We need the middle section of a servo motor's housing. It holds the stator core, takes its torque and heat, and joins the two end castings. Datum: front joint face; the rear joint face is at z 90.

The core is steel, 164.28 across and 70 long, from z 14 to 84. It must not turn under 71 N m at 130 °C, and must go in at one angle: a 4 mm dowel at radius 79.6, at 270°, enters a notch in its rim.

Each end casting has a recess 169.6 across and 4.8 deep, to be centred and sealed with 1.5 O-ring cord. M10 screws on a 185 circle reach 19 in from the front, at 30° and every 90°, and 20 in from the rear, at 60° and every 90°.

The arm leaves a pocket 200 square. Outside there is dust, hosing and still air at 40 °C. Yearly need: 6,000.

The section is constant between the joint faces, so it is a 6063-T6 extrusion, sawn, turned at both ends, drilled, tapped and painted.

The barrel is 174 across, which leaves a 5 wall round the core. Its seat is bored to 164, for 0.28 of interference. Heating to 130 °C takes about 0.21 of that; the remaining 0.07 still holds about 500 N m. The extruded bore is 162, so boring from the rear to z 14 leaves a 1 mm shoulder for the core to stop on.

Eight ribs, 18.5 wide, carry the screws outside the seal. Their ports are extruded at 6.5 and drilled out for M10, so the drill can correct their position. The threads are 24 deep.

A small rib inside the bore survives only in front of the core, where it holds the dowel. A spigot 4.5 long at each end carries the O-ring groove.

The model, in build123d:

```python
"""Frame. Both spigots get their last cut with the core shrunk in, true to its bore; here they are turned before"""

import math
from functools import cache
from build123d import *

SLIP = 0.05
QUARTERS = (0, 90, 180, 270)
SIDE = 180
FRAME_AT, HOUSING_AT = 22, 112
FRAME_L = HOUSING_AT - FRAME_AT
BARREL_R, FRAME_BORE, RIB_FROM, RIB_TO = 87, 162, 36.5, 55
TIE_PCD = 185
TIE_M = 10
TIE_THREAD = 24
TIE_PORT = 6.5
FRONT_TIES = [30 + a for a in QUARTERS]
REAR_TIES = [60 + a for a in QUARTERS]
SPIGOT_D = 169.6
SPIGOT_L = 4.5
CORE_DOWEL, CORE_DOWEL_R, CORE_BOSS = (4, 26), 79.6, 8  # a dowel clocks the core as it drops into the frame
GLAND_W = 2
GLAND_DEPTH = 1.15
GLAND_FROM = 1.2
CORE_AT = 36
STATOR_D = 164
CUT = Mode.SUBTRACT


def polar(radius, angle):
    return radius * math.cos(math.radians(angle)), radius * math.sin(math.radians(angle))


def turned(point, angle):
    c, s = polar(1, angle)
    return point[0] * c - point[1] * s, point[0] * s + point[1] * c


def level(z):
    return Plane.XY.offset(z)


def outline(points, plane=Plane.XY):
    """A polygon; a third number rounds that corner."""
    with BuildSketch(plane) as sketch:
        Polygon(*[p[:2] for p in points], align=None)
        for radius in sorted({p[2] for p in points if len(p) == 3}):
            fillet([v for v in sketch.vertices() if any(p[2:] == (radius,) and math.dist(p[:2], (v.X, v.Y)) < 1e-4 for p in points)], radius)
    return sketch.sketch


def profile(points):
    """Half a section, as (radius, z), to revolve about z."""
    return outline(points, Plane.XZ)


PITCH = {3: 0.5, 4: 0.7, 5: 0.8, 6: 1.0, 8: 1.25, 10: 1.5, 12: 1.75}


def tap_drill(m):
    return round(m - PITCH[m] + 0.01, 1)


def drill_depth(m, thread):
    return thread + 3 * PITCH[m]


def rib_outline(reach=SIDE / 2):
    """The barrel with two ribs on each side."""
    with BuildSketch() as sketch:
        Circle(BARREL_R)
        for angle in QUARTERS[:2]:
            with Locations(*[turned((0, side * (RIB_FROM + RIB_TO) / 2), angle) for side in (-1, 1)]):
                Rectangle(2 * reach, RIB_TO - RIB_FROM, rotation=angle)
        fillet([v for v in sketch.vertices() if abs(math.hypot(v.X, v.Y) - BARREL_R) < 0.01 and min(abs(v.X), abs(v.Y)) > 1], 1.5)
    return sketch.sketch


CORE_DOWEL_XY = (0, -CORE_DOWEL_R)


@cache
def frame_section():
    with BuildSketch() as section:
        add(rib_outline())
        fillet([v for v in section.vertices() if abs(max(abs(v.X), abs(v.Y)) - SIDE / 2) < 0.01], 1)
        Circle(FRAME_BORE / 2, mode=CUT)
        # A rib in the bore; boring the stator's seat leaves its front end, for the dowel
        with Locations((0, -CORE_DOWEL_R - 1)):
            SlotCenterToCenter(2, CORE_BOSS, rotation=90)
        with Locations(*[polar(TIE_PCD / 2, a) for a in FRONT_TIES + REAR_TIES]):
            Circle(TIE_PORT / 2, mode=CUT)
    return section.sketch


def spigot(face, way):
    """The frame's spigot with its O-ring groove, from its tip to the joint face."""
    r, z = (SPIGOT_D - SLIP) / 2, lambda length: face + way * length
    return [(r - 0.4, z(SPIGOT_L)), (r, z(SPIGOT_L - 0.4)), (r, z(GLAND_FROM + GLAND_W)), (SPIGOT_D / 2 - GLAND_DEPTH, z(GLAND_FROM + GLAND_W)),
            (SPIGOT_D / 2 - GLAND_DEPTH, z(GLAND_FROM)), (r, z(GLAND_FROM)), (r, face)]


STATOR_SEAT = [(STATOR_D / 2 + 0.5, FRAME_L + SPIGOT_L), (STATOR_D / 2, FRAME_L + SPIGOT_L - 1), (STATOR_D / 2, CORE_AT - FRAME_AT)]

with BuildPart() as frame:
    extrude(level(-SPIGOT_L) * frame_section(), FRAME_L + 2 * SPIGOT_L)
    for face, way in ((0, -1), (FRAME_L, 1)):
        revolve(profile([*spigot(face, way), (SIDE, face), (SIDE, face + way * SPIGOT_L)]), Axis.Z, mode=CUT)
    revolve(profile([*STATOR_SEAT, (0, STATOR_SEAT[-1][1]), (0, STATOR_SEAT[0][1])]), Axis.Z, mode=CUT)
    for ties, end in ((FRONT_TIES, Rot(X=180)), (REAR_TIES, Pos(Z=FRAME_L))):
        with Locations(*[Pos(*polar(TIE_PCD / 2, a)) * end for a in ties]):
            CounterBoreHole(tap_drill(TIE_M) / 2, TIE_M / 2, TIE_THREAD, drill_depth(TIE_M, TIE_THREAD))
    with Locations(CORE_DOWEL_XY):
        Hole(CORE_DOWEL[0] / 2)

result = frame.part
```
